- Carries the rotor of a 400 W motor and drives the customer's pulley or coupling.
- Datum: mounting face z = 0, rearward positive.
- Output: 14 h6 to z = -30; key 5 x 5 x 22 to DIN 6885, one end round, from z = -29.2 to -7.2; M5 thread in the end.
- Seal lip on 14 mm at z = -1.8 to -1.4.
- Front bearing: bore 15, inner ring 21.4 outside, z = 3.7 to 14.7; a DIN 471 ring, 15 x 1, in front of it.
- Rotor core: bore 17, with a ring at each end, z = 22.1 to 62.1 in all; pushed on from the rear.
- Rear bearing: bore 12, inner ring 17.1 outside, z = 63.5 to 71.5.
- Encoder magnet's holder: stem 5.97 x 5, seated on the shaft's end at z = 72.5.
- Loads: 245 N across at z = -25, 74 N along, 3.81 N m, 5000 rpm.

The diameters have to fall toward both ends from one collar, so that the front bearing goes on from one side and the rotor from the other. The collar is 19 mm: it backs the front inner ring and stops the rotor.

Bending is worst near the front bearing. At the 14.3 mm circlip groove it is 245 x 28.7 / 287 = 24.5 MPa, and about 25 in the undercut at the bearing's shoulder. C45 carries that easily in reversed bending, and it can be hardened locally under the seal lip.

The core's seat is 17.06 mm over a straight knurl, for 0.06 mm of press. Behind it the shaft tapers to 16 mm, which leads the core on and leaves a shoulder for the rear bearing, below its 17.1 mm inner ring.

It is turned from both ends and then ground on the journals, with undercuts 0.2 deep for the wheel. The keyway runs out through the shaft's end and stops well short of the seal. A 6 mm reamed hole takes the magnet holder.

The part in FreeCAD (millimetres):

```python
"""Shaft."""

import math
import FreeCAD as App
import Part
from FreeCAD import Vector

LEAD_IN = 0.4
FRONT_BEARING = (15, 21.4, 35, 11)  # 6202, sealed: bore, inner ring, outside, width
FRONT_BEARING_AT = 3.7
STACK_AT = 24.1
FRONT_BEARING_END = FRONT_BEARING_AT + FRONT_BEARING[3]
SHAFT_TAP = (5, 4.2, 10, 13)
REAR_BEARING = (12, 17.1, 28, 8)  # 6001, sealed
REAR_BEARING_AT = 63.5
SHAFT_D, SHAFT_OUT, SHAFT_CHAMFER, SHAFT_SINK = 14, 30, 0.8, 6.2
KEY_W = 5
KEY_L = 22
KEY_BACK = 0.8
KEYWAY_DEEP = 3
KEYWAY_W = 4.98
JOURNAL_AT = 1
SHAFT_CLIP_D = 14.3
SHAFT_CLIP_W = 1.1
COLLAR_D, CORE_BORE, CORE_PRESS, SHOULDER_D, SHAFT_END_AT = 19, 17, 0.06, 16, 72.5
UNDERCUT_W, UNDERCUT_DEEP = 1.1, 0.2
STEM_D = 6
STEM_HOLE_L = 7
SHEET = 0.5
SHEETS = 72
STACK_L = SHEET * SHEETS
STACK_END = STACK_AT + STACK_L
BALANCE_T = 2
UP, DOWN = Vector(0, 0, 1), Vector(0, 0, -1)


def tan(degrees):
    return math.tan(math.radians(degrees))


def half_section(*corners):
    """The half section of a round piece, from corners (diameter, z)."""
    points = [Vector(d / 2, 0, z) for d, z in corners]
    return Part.Face(Part.makePolygon(points + points[:1]))


def turned(*corners):
    """A round piece about the z axis, from the corners of its half section."""
    return half_section(*corners).revolve(Vector(0, 0, 0), UP, 360)


def drilled(tap, start, direction, point=118):
    """A blind tapped hole, sunk from start along direction."""
    thread, drill, tapped, deep = tap
    tip = drill / 2 * tan(90 - point / 2)
    hole = Part.makeCylinder(drill / 2, deep, start, direction)
    return hole.multiFuse([
        Part.makeCylinder(thread / 2, tapped, start, direction),
        Part.makeCone(drill / 2, 0, tip, start + direction * deep, direction),
    ]).removeSplitter()


KEY_AT = -SHAFT_OUT + KEY_BACK
KEYWAY_FLOOR = SHAFT_D / 2 - KEYWAY_DEEP
SEAT_D = CORE_BORE + CORE_PRESS
SHAFT_FRONT = [(SHAFT_D - 2 * SHAFT_CHAMFER, -SHAFT_OUT), (SHAFT_D, SHAFT_CHAMFER - SHAFT_OUT), (SHAFT_D, JOURNAL_AT), (FRONT_BEARING[0], JOURNAL_AT + 0.5), (FRONT_BEARING[0], FRONT_BEARING_END),
               (COLLAR_D - 2 * LEAD_IN, FRONT_BEARING_END), (COLLAR_D, FRONT_BEARING_END + LEAD_IN), (COLLAR_D, STACK_AT - BALANCE_T)]
SHAFT_REAR = [(REAR_BEARING[0] - 2 * LEAD_IN, SHAFT_END_AT), (REAR_BEARING[0], SHAFT_END_AT - LEAD_IN), (REAR_BEARING[0], REAR_BEARING_AT), (SHOULDER_D, REAR_BEARING_AT),
              (SEAT_D, STACK_END + BALANCE_T), (SEAT_D, STACK_AT - BALANCE_T)]
SHAFT_GROOVES = [(SHAFT_CLIP_D, FRONT_BEARING_AT - SHAFT_CLIP_W, SHAFT_CLIP_W), (FRONT_BEARING[0] - 2 * UNDERCUT_DEEP, FRONT_BEARING_END - UNDERCUT_W, UNDERCUT_W),
                 (REAR_BEARING[0] - 2 * UNDERCUT_DEEP, REAR_BEARING_AT, UNDERCUT_W)]  # root, start, width

shaft = turned((0, -SHAFT_OUT), *SHAFT_FRONT, *SHAFT_REAR[::-1], (0, SHAFT_END_AT))
for root, start, width in SHAFT_GROOVES:  # circlip groove and grinding undercuts
    shaft = shaft.cut(turned((root, start), (COLLAR_D, start), (COLLAR_D, start + width), (root, start + width)))

front = Vector(0, 0, -SHAFT_OUT)
shaft = shaft.cut(drilled(SHAFT_TAP, front, UP))
shaft = shaft.cut(Part.makeCone(SHAFT_SINK / 2, 0, SHAFT_SINK / 2, front, UP))

# reamed hole for the magnet holder
rear = Vector(0, 0, SHAFT_END_AT)
shaft = shaft.cut(drilled((STEM_D, STEM_D - 0.2, STEM_HOLE_L - 1, STEM_HOLE_L), rear, DOWN))
shaft = shaft.cut(Part.makeCone(STEM_D / 2 + LEAD_IN, 0, STEM_D / 2 + LEAD_IN, rear, DOWN))

# keyway, open at the front and round at the back
r = KEYWAY_W / 2
key_end = KEY_AT + KEY_L
sides = Part.makePolygon([
    Vector(r, KEYWAY_FLOOR, key_end - r),
    Vector(r, KEYWAY_FLOOR, KEY_AT - KEY_W),
    Vector(-r, KEYWAY_FLOOR, KEY_AT - KEY_W),
    Vector(-r, KEYWAY_FLOOR, key_end - r),
])
round_end = Part.Arc(
    Vector(-r, KEYWAY_FLOOR, key_end - r),
    Vector(0, KEYWAY_FLOOR, key_end),
    Vector(r, KEYWAY_FLOOR, key_end - r),
).toShape()
keyway = Part.Face(Part.Wire(sides.Edges + [round_end])).extrude(Vector(0, KEY_W, 0))
shaft = shaft.cut(keyway)

result = shaft.removeSplitter()
Part.show(result)
```
